Lightly oiled steel strip, 55 x 1 mm and sometimes slightly bowed, is fed by hand through a blanking die along one fixed guide, against which two sprung pushers at y = ±54 mm hold it with about 3.5 N each. Taking the centre of the die's opening on its top face as zero, with y along the feed, the strip's edge runs at x = -27.65; the 140 mm square die has M5 threads at (-41, ±30) and 5 mm dowels standing 5 mm proud at (-51, ±18), and bridges level with its face have M5 threads at (-45, ±142). A clamping pad, 110 mm wide and 88 long, comes down to 8.3 mm above the die with a 54.6 mm wide rib below it, and the strip must lift over a 4 mm stop pin but never over the 7.8 mm high pushers; the table allows 350 mm along the feed, and 10 guides are needed a year.

Both pushers act over the die, so the datum edge is straight for the die's full 140 mm. Beyond it the edge falls back by 0.6 mm, so that a bowed strip still bears where it is cut. The last 16 mm at each end flare outwards to lead the strip in.

Strip lifted over the pin has its top 5 mm above the die. Lips at 6.5 mm let it pass, but stop it short of the pushers' 7.8. They reach 2 mm over the strip and begin only beyond the die, well clear of the pad.

The rail is 8 mm thick, which leaves 0.3 mm under the pad. Its M5 heads therefore sit in counterbores 5.2 deep. The dowel holes are blind, 6 deep from below, and fix the edge's position, which screws in clearance holes cannot.

I mill it from 42CrMo4, which the sliding strip wears more slowly than mild steel. It is not hardened afterwards, as a bar 315 mm long and 8 thick could bow.

The part in build123d (millimetres):

```python
"""Fixed rail."""

from build123d import *

STRIP_W = 55
RAIL_DOWEL_D = 5
RAIL_DOWEL_DEEP = 6
RAIL_DOWEL_X = 51
RAIL_DOWEL_Y = 18
DIE = 140
RAIL_L, RAIL_W, RAIL_T, RAIL_GAP = 315, 30, 8, STRIP_W + 0.3
RAIL_X, FLARE_W, FLARE_L = RAIL_GAP / 2, 8, 16
LANE_EASE = 0.6  # beyond the die each rail falls back so far, for the strip's camber
LIP_W, LIP_Z, LIP_RAMP = 2, 6.5, 12  # lips there let the strip rise over the stop pin, but not over the pushers
RAIL_SCREW_X, RAIL_SCREW_Y, BRIDGE_SCREW_X, BRIDGE_Y = 41, 30, 45, 142
RAIL_HOLE_D = 5.5
RAIL_BORE_D = 10
RAIL_BORE_DEEP = 5.2


def four(x, y):
    return [(-x, -y), (x, -y), (x, y), (-x, y)]


RAIL_SCREWS = four(RAIL_SCREW_X, RAIL_SCREW_Y)
BRIDGE_SCREWS = four(BRIDGE_SCREW_X, BRIDGE_Y)
RAIL_DOWELS = four(RAIL_DOWEL_X, RAIL_DOWEL_Y)


def from_top(z, points):
    return [Pos(x, y, z) for x, y in points]


def from_below(points):
    return [Pos(x, y) * Rot(180, 0, 0) for x, y in points]


def rail_outline(side, lips=False):
    """A rail on the +x (1) or -x (-1) side of the strip, flared at both ends: at the height of the strip, or of the lips."""
    flare = RAIL_L / 2 - FLARE_L
    edge = [(RAIL_X - LIP_W, DIE / 2 + LIP_RAMP), (RAIL_X - LIP_W, flare)] if lips else [(RAIL_X + LANE_EASE, flare)]
    half = [(RAIL_X, DIE / 2), *edge, (RAIL_X + FLARE_W, RAIL_L / 2), (RAIL_X + RAIL_W, RAIL_L / 2)]
    return [(side * x, side * y) for x, y in [(x, -y) for x, y in half] + half[::-1]]


def on_side(side, points):
    return [(x, y) for x, y in points if x * side > 0]


side = -1

with BuildPart() as rail:
    with BuildSketch():
        Polygon(*rail_outline(side), align=None)
    extrude(amount=LIP_Z)
    with BuildSketch(Plane.XY.offset(LIP_Z)):
        Polygon(*rail_outline(side, lips=True), align=None)
    extrude(amount=RAIL_T - LIP_Z)
    with Locations(from_top(RAIL_T, on_side(side, RAIL_SCREWS + BRIDGE_SCREWS))):
        CounterBoreHole(RAIL_HOLE_D / 2, RAIL_BORE_D / 2, RAIL_BORE_DEEP)
    with Locations(from_below(on_side(side, RAIL_DOWELS))):
        Hole(RAIL_DOWEL_D / 2, RAIL_DOWEL_DEEP)

result = rail.part
```
